Wrapped pairs of chopsticks, 210 x 10 x 5 mm and about 10 g each, lie flat on one another in a vending machine above a feed roller 60 mm in diameter, and this part encloses the stack at its front and ends. A flat plate in the plane of the roller's axis closes the back down to 43 mm above the axis. Under it a groove in the roller, 12 mm wide and 6 mm deep, carries one pair at a time out to the back, past a soft wiper. The space is free up to 300 mm above the axis. At least 40 pairs must drop freely one by one, also when the whole stack leans 35° back; the part touches food wrapping, is taken out for washing, and 400 are needed a year.

Pairs that lie side by side can wedge against each other, so the stack has to stay in single file. I make the inside 11 mm deep for the 10 mm pairs, too narrow for two to lie flat abreast, and 218 mm long, which leaves 4 mm at each end.

The part is a channel of 1 mm stainless steel, laser cut, folded along two edges, welded to the back plate and passivated. The stack weighs only 4.5 N, so 1 mm is ample. It starts 31 mm above the roller's axis, 1 mm over the crest, and is 230 mm high: 46 pairs. Since the roller curves away, the front wall stands about 3 mm clear of it. That is less than the 5 mm of a pair, so none slips out under the front. The groove widens this gap as it passes, but it moves inward there and takes its pair to the back. The top stays open for filling.

The part in build123d (millimetres):

```python
"""Magazine. Filled from the top. The pairs lie flat in it in a single file, so they can't arch or crowd into the groove.

y runs backward and z up from the roller's axis; x runs along it, counted from the left side of the machine."""

import math
from build123d import *

WAY = {"+x": (1, 0, 0), "-x": (-1, 0, 0), "+y": (0, 1, 0), "-y": (0, -1, 0), "+z": (0, 0, 1), "-z": (0, 0, -1)}


def onward(start, size):
    return (min(start, start + size), max(start, start + size))


def inset(span, by):
    return (span[0] + by, span[1] - by)


def middle(span):
    return (span[0] + span[1]) / 2


def length(span):
    return span[1] - span[0]


FEED_D = 60
MAGAZINE_PAIRS = 46
PAIR_T = 5
MAGAZINE_X, MAGAZINE_Y, MAGAZINE_Z = (1014, 1232), (-11, 0), onward(FEED_D / 2 + 1, MAGAZINE_PAIRS * PAIR_T)  # inside, about the roller's axis
MAGAZINE_T = 1


def folded(t, *walls, r=None):
    """Sheet of thickness t with square bends of inside radius r, or t if none is given.

    A wall is (x, y, z): two spans, and one number, where its thickness begins. Each wall is bent from the first
    earlier one whose edge it shares; where that one runs on past the bend, the corner gets its relief.
    A wall that shares no edge only widens one in its own plane.
    """
    outer = (r or t) + t
    thin = [next(k for k in range(3) if not isinstance(wall[k], tuple)) for wall in walls]
    slabs = [[onward(v, t) if k == n else v for k, v in enumerate(wall)] for wall, n in zip(walls, thin)]
    solid = lambda s: Solid.make_box(*map(length, s), Plane([v[0] for v in s]))
    flats, bends = [solid(s) for s in slabs], []
    for j in range(1, len(walls)):
        shared = lambda i: [(max(p[0], q[0]), min(p[1], q[1])) for p, q in zip(slabs[i], slabs[j])]
        i = next((i for i in range(j) if thin[i] != thin[j] and all(length(s) > t - 1e-6 for s in shared(i))), None)
        if i is None:
            continue
        corner, a, b = shared(i), thin[i], thin[j]
        c = 3 - a - b
        way = {a: math.copysign(1, middle(slabs[j][a]) - middle(corner[a])), b: math.copysign(1, middle(slabs[i][b]) - middle(corner[b]))}
        edge = {k: corner[k][way[k] < 0] for k in (a, b)}
        zone = lambda run, deep: solid([run if k == c else onward(edge[k], way[k] * deep) for k in range(3)])
        for n in (i, j):
            flats[n] = flats[n].cut(zone(corner[c], outer))
            for end, out in ((0, -1), (1, 1)):
                left = out * (slabs[n][c][end] - corner[c][end])
                if left > 1e-6:
                    wide, deep = (left, outer) if left < 2 * outer + 2 else (max(t, 1) + 0.5, outer + t / 2)
                    flats[n] = flats[n].cut(zone(onward(corner[c][end], out * wide), deep))
        axis = Plane([corner[c][0] if k == c else edge[k] + way[k] * outer for k in range(3)], z_dir=WAY["+" + "xyz"[c]])
        tube = Solid.make_cylinder(outer, length(corner[c]), axis).cut(Solid.make_cylinder(r or t, length(corner[c]), axis))
        bends += tube.intersect(zone(corner[c], outer)).solids()
    add([s for flat in flats for s in flat.solids()] + bends)


def pan(t, x, y, z, floor, *sides, r=None):
    """An open box of that outside size: the floor ("-z" is the low face in z) and the sides bent up from it."""
    size, outer = dict(x=x, y=y, z=z), (r or t) + t
    level = lambda face: size[face[1]][0] if face[0] == "-" else size[face[1]][1] - t
    run = lambda k: (size[k][0] + outer * ("-" + k in sides), size[k][1] - outer * ("+" + k in sides))
    folded(t, tuple(level(floor) if k == floor[1] else size[k] for k in "xyz"),
           *[tuple(level(side) if k == side[1] else size[k] if k == floor[1] else run(k) for k in "xyz") for side in sides], r=r)


t = MAGAZINE_T
with BuildPart() as p:
    pan(t, inset(MAGAZINE_X, -t), (MAGAZINE_Y[0] - t, MAGAZINE_Y[1]), MAGAZINE_Z, "-y", "-x", "+x")

result = p.part
```
